The cast upper arm of a robot is hollow, and this piece closes an opening in its side and restores the arm's curved, painted surface. From the arm's lower joint, counting to the rear and along the arm in mm, the opening's lower edge runs from (-90, 221) to (110, 239) and its upper edge from (-90, 365) to (110, 393), both running out past the arm's front and back; the seat is flat, 79 mm from the arm's middle plane, with M4 threads at (-23, 235), (62, 243), (60, 377) and (-41, 363). The surface around it stands 89 mm from the middle plane at the lower edge and 102 at the upper; it sees only dust and the occasional knock, and 400 are needed a year.

Over its length the arm's side rises by 13 mm and is crowned as well. A flat plate would leave a step at one end, so the panel is a shallow tray whose outside is simply the arm's own surface.

Sand casting in A356 gives that shape with the arm's own metal and paint, and 400 a year do not pay for a die. The wall is 3.5 mm, because nothing loads it but a knock. The inner faces of the two slanting walls and the sides of the bosses are, as cast, some 12 mm deep at the lower edge and 25 at the upper. Square to the joint face, they would tear the sand when the pattern is drawn. They have 2° of draft, so that walls and bosses thicken toward the outer skin by up to 0.9 mm a side.

The eye falls on the two slanting seams. Both edges are cast with 2 mm of stock and milled to leave an even 0.5 mm. The joint face is milled too.

Four bosses, each tied to the nearest wall by a web, take M4 × 12 screws. With 3.5 mm under the sunk heads, 8.5 mm of thread holds in the arm.

The model, in CadQuery:

```python
"""Arm panel."""

import math
import cadquery as cq

UPPER_ARM = 440
COVER_WALL = 3.5
SEAM = 0.5
COVER_DRAFT = 2
SPARE = 6  # how far a cast body runs past a machined face
CLEARANCE = {3: 3.4, 4: 4.5, 5: 5.5, 6: 6.6, 8: 9}
COUNTERBORE = {3: 6.2, 4: 8, 5: 9.5, 6: 11, 8: 14}


def lugs(screws, d, a, b):
    """A boss round each screw, with a web that runs outward into the nearest wall. Both widen from a to b by the draft."""
    middle_y = sum(y for y, z in screws) / len(screws)
    middle_z = sum(z for y, z in screws) / len(screws)
    wide = d + 2 * (b - a) * math.tan(math.radians(COVER_DRAFT))
    bosses = []
    for y, z in screws:
        turn = math.degrees(math.atan2(z - middle_z, y - middle_y))
        bosses.append(
            cq.Workplane("YZ", origin=(a, y, z))
            .transformed(rotate=(0, 0, turn))
            .center(d, 0)
            .slot2D(2 * d + d, d)
            .workplane(offset=b - a)
            .slot2D(2 * d + wide, wide)
            .loft()
        )
    return bosses


ARM_ROWS = (
    (0, 0, 72, 2, -58, 60, 2, 2, 3),
    (30, 0, 69, 2.5, -53, 67, 2, 2, 3),
    (70, 0, 61, 3, -42, 73, 2, 2, 3),
    (130, 0, 64, 3.5, -32, 75, 2, 2, 3),
    (185, 2, 75, 4, -32, 76, 2, 2, 3),
    (230, 4, 85, 4, -36, 77.5, 3, 3, 3),
    (295, 6, 94.5, 4, -46, 79, 3, 3, 3),
    (378, 8, 98.5, 4, -58, 75, 4, 4, 3),
    (UPPER_ARM, 8, 99, 4, -66.5, 66.5, 4, 4, 3))


def pillow(half, crown, front, rear, bulge_front, bulge_rear, corner):
    """A section of four arcs with blended corners."""
    corners = [cq.Vector(half, front), cq.Vector(half, rear), cq.Vector(-half, rear), cq.Vector(-half, front)]
    middle = (front + rear) / 2
    crests = [cq.Vector(half + crown, middle), cq.Vector(0, rear + bulge_rear),
              cq.Vector(-half - crown, middle), cq.Vector(0, front - bulge_front)]
    sides = []
    for k in range(4):
        side = cq.Edge.makeThreePointArc(corners[k], crests[k], corners[(k + 1) % 4])
        cut = corner / side.Length()
        sides.append(cq.Edge.makeThreePointArc(side.positionAt(cut), side.positionAt(0.5), side.positionAt(1 - cut)))
    edges, pull = [], 0.6 * corner
    for side, after in zip(sides, sides[1:] + sides[:1]):
        start, end = side.positionAt(1), after.positionAt(0)
        edges += [side, cq.Edge.makeBezier([start, start + side.tangentAt(1) * pull, end - after.tangentAt(0) * pull, end])]
    return cq.Wire.assembleEdges(edges)


def even(rows, count):
    """Rows at even steps, on curves that pass through the given ones and never overshoot them."""
    steps = [math.hypot(b[0] - a[0], max(abs(v - u) for u, v in zip(a[4:6], b[4:6]))) for a, b in zip(rows, rows[1:])]
    rates = [[(v - u) / h for u, v in zip(a, b)] for a, b, h in zip(rows, rows[1:], steps)]
    slopes = [rates[0], *([2 * p * q / (p + q) if p * q > 0 else 0 for p, q in zip(a, b)] for a, b in zip(rates, rates[1:])), rates[-1]]
    out = []
    for i in range(count):
        s, k = i * sum(steps) / (count - 1), 0
        while k < len(steps) - 1 and s > steps[k]:
            s, k = s - steps[k], k + 1
        t, h = s / steps[k], steps[k]
        out.append([(1 + 2 * t) * (1 - t) ** 2 * a + t * (1 - t) ** 2 * h * p + t * t * (3 - 2 * t) * b + t * t * (t - 1) * h * q
                    for a, b, p, q in zip(rows[k], rows[k + 1], slopes[k], slopes[k + 1])])
    return out


def arm_limb(wall=0):
    """A loft through the arm's rows, along z."""
    wires = []
    for at, tilt, half, crown, front, rear, bulge_front, bulge_rear, corner in even(ARM_ROWS, 16):
        middle, depth = (front + rear) / 2, (rear - front) / 2 - wall
        place = cq.Location((0, middle, at), (1, 0, 0), tilt)
        wires.append(pillow(half - wall, crown, -depth, depth, bulge_front, bulge_rear, corner).moved(place))
    return cq.Workplane(obj=cq.Solid.makeLoft(wires))


PANEL_X = 79
PANEL_OUTLINE = [(-90, 221), (110, 239), (110, 393), (-90, 365)]
SCREW_SIZE = 4
SCREW_SEAT = PANEL_X + 3.5
PANEL_SCREWS = [(-23, 235), (62, 243), (60, 377), (-41, 363)]

blank = (
    cq.Workplane("YZ", origin=(PANEL_X, 0, 0))
    .polyline(PANEL_OUTLINE)
    .close()
    .offset2D(-SEAM, "intersection")
    .extrude(40)
    .intersect(arm_limb())
)

# It narrows toward the outer skin, so that the pattern leaves the sand.
room = (
    cq.Workplane("YZ", origin=(PANEL_X - SPARE - 1, 0, 0))
    .polyline(PANEL_OUTLINE)
    .close()
    .offset2D(-(SEAM + COVER_WALL + 0.5), "intersection")
    .extrude(40, taper=COVER_DRAFT)
    .intersect(arm_limb(COVER_WALL))
)
for lug in lugs(PANEL_SCREWS, COUNTERBORE[SCREW_SIZE] + 5, PANEL_X - 10, PANEL_X + 50):
    room = room.cut(lug)

result = (
    blank.cut(room)
    .copyWorkplane(cq.Workplane("YZ", origin=(SCREW_SEAT + 25, 0, 0)))
    .pushPoints(PANEL_SCREWS)
    .cboreHole(CLEARANCE[SCREW_SIZE], COUNTERBORE[SCREW_SIZE], 25)
)
```
